- Bottom panel of a small four-wheel robot. It carries the battery and the circuit board, and ties the two side walls together.
- Datum: middle of the panel, x across, y to the rear.
- Side walls: inward flanges rest on top, flush with the body's sides at x = ±70.5. Each has M3 threads at y = ±56.5 and 3.3 mm locating holes at y = ±35, all at x = ±64.5. A wall must find its place before it is screwed.
- End covers begin at y = ±80.
- Battery: 106 x 34 x 25 mm, 185 g, long side across, centred on (0, -7). Two 10 mm hook-and-loop straps at x = ±30 hold it down on a 1 mm non-slip rubber pad, 110 x 34 mm, which is stuck to the panel and keeps it from sliding sideways.
- Circuit board: M3 holes at (±25, 31) and (±50, 57), its underside 5 mm above the panel's underside.
- Dry ground, constant shaking.
- 2,000 a year.

Everything here can be done in a flat plate, so I laser-cut it from 1.5 mm 5052 aluminium and anodise it. It measures 141 x 159.4 mm, which leaves 0.3 mm to each end cover.

To place the walls I clinch four 3 mm pilot pins into 3.5 mm holes at (±64.5, ±35). They enter the walls' 3.3 mm holes with 0.15 mm of play all round. The body screws pass through 3.4 mm holes, so the pins set the position and the screws only clamp.

The board stands on four 5 mm standoffs pressed into 4.2 mm holes. They need no nuts underneath, where the ground is.

Each strap passes through two slots, 13 x 3 mm. Their centres lie 37 mm apart, so their inner edges are 34 mm apart, the battery's own width. The straps therefore run straight down its sides and stop it from sliding fore and aft.

CAD program (FreeCAD, mm):

```python
"""Floor."""

import FreeCAD as App
import Part
from FreeCAD import Vector

SHEET = 1.5
BODY_W = 141
BODY_HOLE = 3.4
SCREW_X = 64.5
PLATE_SCREW_Y = 56.5
SEAM_Y, SEAM_GAP = 80, 0.3
CORNER_R = 1
CLINCH_HOLE = 4.2  # M3 self-clinching standoffs
PILOT_SEAT = 3.5
PILOT_Y = 35
PCB_Y = 40
PCB_HOLES = [(side * x, y) for x, y in ((25, -9), (50, 17)) for side in (-1, 1)]
PACK_SIZE = (106, 34, 25)
PACK_Y = -7
STRAP_SPAN = 60
STRAP_SLOT = (13, 3)


def slot(x, y):
    length, width = STRAP_SLOT
    r = width / 2
    a = length / 2 - r
    outline = Part.Wire([
        Part.LineSegment(Vector(-a, -r, 0), Vector(a, -r, 0)).toShape(),
        Part.Arc(Vector(a, -r, 0), Vector(a + r, 0, 0), Vector(a, r, 0)).toShape(),
        Part.LineSegment(Vector(a, r, 0), Vector(-a, r, 0)).toShape(),
        Part.Arc(Vector(-a, r, 0), Vector(-a - r, 0, 0), Vector(-a, -r, 0)).toShape(),
    ])
    return Part.Face(outline).extrude(Vector(0, 0, SHEET)).translated(Vector(x, y, 0))


def hole(diameter, x, y):
    return Part.makeCylinder(diameter / 2, SHEET, Vector(x, y, 0))


depth = 2 * (SEAM_Y - SEAM_GAP)
floor = Part.makeBox(BODY_W, depth, SHEET, Vector(-BODY_W / 2, -depth / 2, 0))
corners = [e for e in floor.Edges if e.BoundBox.ZLength > SHEET / 2]
floor = floor.makeFillet(CORNER_R, corners)

cuts = [hole(CLINCH_HOLE, x, PCB_Y + y) for x, y in PCB_HOLES]
for i in (-1, 1):
    for j in (-1, 1):
        cuts.append(slot(i * STRAP_SPAN / 2, PACK_Y + j * (PACK_SIZE[1] + STRAP_SLOT[1]) / 2))
        cuts.append(hole(BODY_HOLE, i * SCREW_X, j * PLATE_SCREW_Y))
        cuts.append(hole(PILOT_SEAT, i * SCREW_X, j * PILOT_Y))

result = floor.cut(cuts)
Part.show(result)
```
